We need the foremost hull block on the right side of a 6000 m survey vehicle. It fills out the hull's shape and should give at least 25 kg of lift in seawater.

Measure aft from the front seam, and up and out from the hull's axis. The hull is a 900 mm circle. The next blocks begin at 652 mm aft and 320 mm up; the lower edge may reach 395 mm down. The inner neighbour is a flat truss, its face 213 mm out. M8 threads lie behind it, 205 mm out, at (63, 288), (471, 288) and (200, -295). Truss screw heads, 16 mm across and 10 mm high, stand on it at 30, 120, 434, 524 and 584 mm aft, 280 mm up and 290 mm down.

A sonar array sits flush in the outside, from 250 to 340 mm aft and 5 to 200 mm down, its back 385 mm out. Its M5 screws are at (295, -25) and (295, -180), its cable at (295, -100). Two a year.

Lift at 600 bar calls for syntactic foam. About 82 litres at 650 kg/m³ weigh 53 kg and lift 31 kg. The block is routed from a bonded blank, drilled and painted.

It is 646 mm long, which leaves half of a 4 mm seam at each end. The inner face is flat, with ten pockets, 25 mm across and 12 mm deep, over the screw heads.

The foam shrinks about 0.64 % at depth while the frame hardly does. The two upper bolt holes are therefore 12 mm and the lower one, farthest from the bolts' middle, 14 mm. Wells of 32 mm sink the bolt heads, with room for washers and disc springs. The seat lies 86 mm from the threads, so a long sprung bolt is used.

The array's pocket has 1 mm of play lengthwise and 2 mm in height, again for shrinking. Foam won't hold a thread, so its two screws get holes for M5 inserts, M10 outside and 25 mm long, which are set with epoxy. A 32 mm hole passes the cable and its plug. One small blind hole, 12 mm across, opens in the outer face.

The model, in FreeCAD:

```python
"""Starboard flank A. The origin is the vehicle's nose, on the hull's axis: y runs aft, with the brief's front seam at y = 500, z runs up, and outward is -x."""

import math
import FreeCAD as App
import Part
from FreeCAD import Vector

HULL_R = 450
BILGE_Z = -392  # lower edge of the flanks
SEAM = 4
NOSE_L = 500
FLANK_SEAMS = (NOSE_L, 1150)
FRAME_X, FRAME_TOP, FRAME_LOW = 205, 320, -330
FRAME_MID = (FRAME_TOP + FRAME_LOW) / 2
RING_Y = 1054
TRUSS_T = 8
TRUSS_SCREW_IN, TRUSS_SCREW_UP, HEAD_POCKET = (30, 120), 285, (25, 12)
SIDE_X = FRAME_X + TRUSS_T
LONG_GRIP = 86
BOLT_WELL = 32
FOAM_SHRINK = 0.0064  # at 600 bar, against the frame: a long grip loses 0.55, and its disc springs still press with 1.2 kN
INSERTS = {5: (10, 25)}  # thread inside: thread outside and length of the inserts in the foam
FLANK_BOLTS = [(y, 288) for y in (563, 971)]  # y, z
BILGE_BOLTS = [(700, -295)]
FLANK_HOLES, FLANK_HOLE_X = [(865, -35)], 410  # y, z
CABLE_HOLE = 32
HF_ARRAY_Y, HF_ARRAY_Z, HF_ARRAY_FLOOR = (750, 840), (-200, -5), -385
HF_ARRAY_SCREWS, HF_ARRAY_LEAD, HF_ARRAY_PLAY = [(795, -25), (795, -180)], (795, -100), (1, 2)
PANEL_CORNER = 11
PITCH = {10: 1.5}


def drill(places, d, start, end):
    """Round cutters along x, from start to end, at each (y, z)."""
    return [Part.makeCylinder(d / 2, abs(end - start), Vector(start, y, z), Vector(end - start, 0, 0)) for y, z in places]


def tap(places, d, depth, x):
    """Blind tapped holes, drilled three pitches past the thread."""
    return drill(places, d, x, x + depth) + drill(places, d - PITCH[d], x, x + depth + 3 * PITCH[d])


def insert_holes(places, size, x):
    outer, length = INSERTS[size]
    return tap(places, outer, length + 1, x)


def cone_seats(places, d, angle, x):
    """What a drill's point leaves under each place."""
    height = d / 2 / math.tan(math.radians(angle / 2))
    return [Part.makeCone(d / 2, 0, height, Vector(x, y, z), Vector(-1, 0, 0)) for y, z in places]


def shrink_hole(foot, feet):
    """The hole for an M8 bolt that lets a block shrink toward the middle of all its bolts."""
    y = sum(other[0] for other in feet) / len(feet)
    z = sum(other[1] for other in feet) / len(feet)
    return 8 + 2 * math.ceil(FOAM_SHRINK * math.hypot(foot[0] - y, foot[1] - z))


def bolt_wells(feet, grip=LONG_GRIP):
    """Loose holes with deep wells for the foam bolts; feet lie on the frame."""
    cutters = []
    for foot in feet:
        cutters += drill([foot], shrink_hole(foot, feet), -FRAME_X, -FRAME_X - grip)
    return cutters + drill(feet, BOLT_WELL, -FRAME_X - grip, -FRAME_X - grip - 260)


def panel_pocket(y, z, floor, play):
    depth = 100
    pocket = Part.makeBox(
        depth,
        y[1] - y[0] + 2 * play[0],
        z[1] - z[0] + 2 * play[1],
        Vector(floor - depth, y[0] - play[0], z[0] - play[1]),
    )
    corners = [e for e in pocket.Edges if e.BoundBox.XLength > depth / 2 and e.BoundBox.YLength < 1 and e.BoundBox.ZLength < 1]
    return pocket.makeFillet(PANEL_CORNER + 1, corners)


TRUSS_SCREWS = [
    (y, FRAME_MID + s * TRUSS_SCREW_UP)
    for y in (
        *(NOSE_L + step for step in TRUSS_SCREW_IN),
        *(RING_Y - step for step in TRUSS_SCREW_IN),
        RING_Y + TRUSS_SCREW_IN[0],
    )
    for s in (-1, 1)
]

# A flank block, with the pockets and bolt wells that fall in it.
front, back = FLANK_SEAMS[0] + SEAM / 2, FLANK_SEAMS[1] - SEAM / 2
top = FRAME_TOP - SEAM
inner_low = Vector(-SIDE_X, front, BILGE_Z)
inner_high = Vector(-SIDE_X, front, top)
outer_high = Vector(-math.sqrt(HULL_R**2 - top**2), front, top)
outer_low = Vector(-math.sqrt(HULL_R**2 - BILGE_Z**2), front, BILGE_Z)
profile = Part.Wire([
    Part.LineSegment(inner_low, inner_high).toShape(),
    Part.LineSegment(inner_high, outer_high).toShape(),
    Part.Arc(outer_high, Vector(-HULL_R, front, 0), outer_low).toShape(),
    Part.LineSegment(outer_low, inner_low).toShape(),
])
block = Part.Face(profile).extrude(Vector(0, back - front, 0))

cutters = bolt_wells(FLANK_BOLTS + BILGE_BOLTS)
cutters += drill(FLANK_HOLES, 12, -FLANK_HOLE_X, -FLANK_HOLE_X - 50)
cutters += drill(TRUSS_SCREWS, HEAD_POCKET[0], -SIDE_X, -SIDE_X - HEAD_POCKET[1])
cutters += cone_seats(TRUSS_SCREWS, HEAD_POCKET[0], 118, -SIDE_X - HEAD_POCKET[1])
cutters.append(panel_pocket(HF_ARRAY_Y, HF_ARRAY_Z, HF_ARRAY_FLOOR, HF_ARRAY_PLAY))
cutters += insert_holes(HF_ARRAY_SCREWS, 5, HF_ARRAY_FLOOR)
cutters += drill([HF_ARRAY_LEAD], CABLE_HOLE, HF_ARRAY_FLOOR, HF_ARRAY_FLOOR + 250)

result = block.cut(cutters).removeSplitter()
Part.show(result)
```
